- Carries loose equipment in a 19-inch cabinet: 100 kg at rest, evenly spread, so 245 N per fixing. Sag 2 mm at most.
- Datum: centre of the deck, x across, y to the rear.
- Uprights: side faces at x = ±232 mm, with M6 screws at one level, at y = ±125 mm in one frame and ±95 mm in another. Washers are 12 mm across. The right rear screw also has a toothed washer, to earth the shelf.
- One person fits it, with nobody holding it. It must then resist lifting.
- Two stiffening ribs are spot welded to the deck's underside, centred on y = ±20 mm. Each needs an unbroken band 16 mm wide and 455 mm long, and 12 mm of depth. Each sags about 1.1 mm at full load.
- Room: 350 mm deep, 25 mm high.
- At least 7% open for rising air; a 20 mm strap must pass through.
- Indoors. 4,000 a year.

The ribs leave about 130 mm of deck to span to the front or rear edge. A plain 1.5 mm steel strip sags 0.45 mm there, on top of the mean sag of rib and edge. A 1.2 mm sheet would nearly double that, and vents add more. I take 1.5 mm S235, turret punched and folded into a tray 463 x 300 x 22 mm, then powder coated once the ribs are welded on.

The screws decide the side flanges. T-slots open downward at y = ±95 and ±125 mm, 7 mm wide with 12 mm mouths. The 26 mm heads let the tray slide 9.5 mm either way, so a lip lies under each shank. Above the head, 5.5 mm of flat steel keeps slot and washer clear of the bend. Coated all over, the shelf would have no sure path to earth. So I have an area of 62 x 14 mm masked before coating, inside the right flange and centred on the pair of rear T-slot heads, where the toothed washer bites bare steel. Its length covers a 12 mm washer in either frame, over the whole slide: 30 + 19 + 12 = 61 mm. The steel left bare round the washer is out of sight under the deck, and indoors it rusts little.

The 77 vents measure 30 x 6 mm, long enough for the strap, and open 9.5% of the deck before coating. Set at 45 degrees on a 40 mm pitch, they leave 17 mm bands for the ribs. Corners stay open, with 1 mm relief radii, which saves welding.

The part in CadQuery (millimetres):

```python
"""Shelf. The origin is under the deck's centre, level with the flanges' lower edges; z points up."""

import cadquery as cq

WIDTH = 463
DEPTH = 300
HEIGHT = 22
SHEET = 1.5
BEND_R = SHEET  # inside radius
OUTER_R = BEND_R + SHEET
RELIEF_R = 1  # round end of each open corner, just past the bends
CORNER_GAP = OUTER_R + RELIEF_R  # from a flange's end to the outside of its neighbour
VENT_L = 30
VENT_W = 6
VENT_ANGLE = 45
VENT_PITCH = 40
VENT_COLUMNS = 11
VENT_ROWS = 7
SLOT_W = 7  # head and stem: M6 clearance, ISO 273 coarse
SLOT_L = 26
SLOT_Z = 10
SLOT_END = 25  # front or rear face to the outer stem
SLOT_PITCH = 30
LEAD_IN = 2.5  # chamfer at the stem's mouth
SLOT_Y = [end * (DEPTH / 2 - SLOT_END - i * SLOT_PITCH) for end in (-1, 1) for i in range(2)]

# Deck with the side flanges, then with the front flange and a like one at the rear
sides = (
    cq.Workplane("XY")
    .box(WIDTH, DEPTH - 2 * CORNER_GAP, HEIGHT, centered=(True, True, False))
    .edges("|Y and >Z")
    .fillet(OUTER_R)
    .faces("<Z or <Y or >Y")
    .shell(-SHEET)
)
ends = (
    cq.Workplane("XY")
    .box(WIDTH - 2 * CORNER_GAP, DEPTH, HEIGHT, centered=(True, True, False))
    .edges("|X and >Z")
    .fillet(OUTER_R)
    .faces("<Z or <X or >X")
    .shell(-SHEET)
)
shelf = sides.union(ends)

# Corner reliefs
shelf = shelf.edges("|Z").edges(">Z").fillet(RELIEF_R)

# Vents
vents = (
    cq.Workplane("XY", origin=(0, 0, HEIGHT))
    .rarray(VENT_PITCH, VENT_PITCH, VENT_COLUMNS, VENT_ROWS)
    .slot2D(VENT_L, VENT_W, VENT_ANGLE)
    .extrude(-SHEET)
)
shelf = shelf.cut(vents)

# T-slots in the right flange, and the same in the left one
heads = (
    cq.Workplane("YZ")
    .pushPoints([(y, SLOT_Z) for y in SLOT_Y])
    .slot2D(SLOT_L, SLOT_W)
    .extrude(WIDTH / 2, both=True)
)
stems = (
    cq.Workplane("YZ")
    .pushPoints([(y, 0) for y in SLOT_Y])
    .rect(SLOT_W, 2 * SLOT_Z)
    .extrude(WIDTH / 2, both=True)
)
# A square on its corner, half below the flange, gives the 45 degree lead-in
mouths = (
    cq.Workplane("YZ")
    .pushPoints([(y, 0) for y in SLOT_Y])
    .polygon(4, SLOT_W + 2 * LEAD_IN)
    .extrude(WIDTH / 2, both=True)
)
shelf = shelf.cut(heads).cut(stems).cut(mouths)

# Earth land, which has no shape: mask 62 x 14 mm inside the right flange before coating, centred on y = 110, z = 10

result = shelf
```
